Inside the base of a powder dosing machine, a laboratory balance reading to 0.1 mg rests on a small stand, and this part is one of its four legs (80 a year). It stands upright between two level steel plates, each 280 mm square and 5 mm thick with a 150 mm hole in its middle, whose facing surfaces are 282.5 mm apart; its axis lies 110 mm from both centre lines of the plates, and an M8 nut 70 mm from both centre lines must stay within reach of a spanner under the top plate. The balance's granite slab stands over the top plate on four rubber mounts, 30 mm across and 30 mm high, of 40 Shore. The four legs share about 16 kg in dry, dusty room air, and must not let the balance sway when the machine's axes stop nearby.

Each leg carries only 4 kg, so stiffness decides, not strength. I take square tube 40 × 40 × 2 mm in S235, sawn square to 282.5 mm. It welds directly to the steel plates and needs no brackets or screws that could work loose.

With both ends welded and the plates taken as stiff, four legs give 4 × 12EI/L³, about 31 kN/mm. Under 16 kg that would put the sway above 200 Hz, but the 5 mm plates bend far more than the legs. Counted as strips 140 mm wide that bend over the 180 mm between the legs, top and bottom, and that the hole narrows to 65 mm halfway, they leave roughly 1.2 kN/mm, or 43 Hz; a thicker tube would hardly raise that. It is still some thirty times as stiff as the four rubber mounts, which give about 0.04 kN/mm sideways, so what sway the balance has comes from the rubber and hardly from the stand.

At 40 mm wide, the outer faces lie 10 mm inside the plates' edges, which leaves room for a fillet weld. The inner faces are 90 mm from the centre lines, 20 mm from the nut's axis, so a spanner gets in. There are no holes. The coat of powder goes on after welding, with the whole stand.

The model, in build123d:

```python
"""Stand leg."""

from build123d import *

BAR = 40
HALF = BAR / 2
BASE_Z, BASE_TOP, SPACER_T, DECK_T = 100, 690, 10, 15
DECK_UNDER = BASE_TOP + SPACER_T
DECK = DECK_UNDER + DECK_T
LOW_RAIL = BASE_Z + HALF
FLOOR_T = 1.5
FLOOR = LOW_RAIL + HALF + FLOOR_T
WING_TOP = 92
PLATE_T = 12
CARRIER_Z = DECK + WING_TOP
FEEDER_Z = (-29, 24)
AUGER_Z = CARRIER_Z + PLATE_T - FEEDER_Z[0]
SHUTTER_D = 22
RIM_GAP = 4
TUBE_L = 200
STAND_T = 5
STAND_LEG = 40
SLAB_T = 50
MOUNT_H = 30
LEVEL_GAP = 15
HOLDER_FLOOR = 14
CELL_H = 90
PAN_Z = AUGER_Z - SHUTTER_D / 2 - RIM_GAP - TUBE_L - HOLDER_FLOOR
SLAB_Z = PAN_Z - CELL_H - SLAB_T
LEG_L = SLAB_Z - MOUNT_H - LEVEL_GAP - FLOOR - 2 * STAND_T


def rounded(plane, width, height, radius, wall=0):
    with BuildSketch(plane) as sketch:
        RectangleRounded(width, height, radius)
        if wall:
            RectangleRounded(width - 2 * wall, height - 2 * wall, radius - wall, mode=Mode.SUBTRACT)
    return sketch.sketch


with BuildPart() as piece:
    extrude(rounded(Plane.XY, STAND_LEG, STAND_LEG, 4, 2), LEG_L)

result = piece.part
```
